- Keeps spray and rinsing water out of a drone's main power board, between a flat metal tray and the cover hung under it.
- The cover's rim is 220 x 96 mm with 8 mm corners and a 2 mm wall; a flange runs 3 mm further out.
- In the middle of both 96 mm ends, wall and flange are cut away over 60 mm for the cables. A rubber cable seal fills each notch flush with the rim; it is 6.4 mm thick, from 4.8 mm inside the rim's outer face to 1.6 mm outside it.
- Four pads on the cover, 9 mm across, at ±85 and ±58 mm from its middle, hold it 1.4 mm off the tray.
- Only four M4 screws, at those pads, press the joint.
- The cover comes off for repairs; the seal must stay in place overhead.
- Chemicals, 0 to 40 °C.
- 20,000 a year.

Four screws on a rim more than 600 mm round can't press solid rubber evenly. Soft closed-cell foam follows the rim and lets no water through its body. From 2 mm it is squeezed to the 1.4 mm that the pads leave, 30%, so the screws can't crush it.

The ring is 7 mm wide: 3 mm under the flange, 2 mm under the wall and 2 mm inside it, which allows for a cover that sits a little off. At the two notches it lies on the cable seals instead, over 5.6 mm of its width, and presses them into the cover. Its outer edge, 226 x 102 mm, stays 2.5 mm clear of the pads.

It is cut in one piece on a steel-rule die, so there is no joint to leak. An adhesive back holds it to the tray when the cover is taken down.

CAD program (CadQuery, mm):

```python
"""Power gasket."""

import cadquery as cq

POWER_COVER = (220, 96, 38)
FOAM_T = 2


def oblong(length, width, r):
    return cq.Workplane("XY").rect(length, width).extrude(FOAM_T).edges("|Z").fillet(r)


length, width = POWER_COVER[:2]
r = 8
out = 3
inside = 4

gasket = oblong(length + 2 * out, width + 2 * out, r + out).cut(
    oblong(length - 2 * inside, width - 2 * inside, r - inside)
)

result = gasket
```
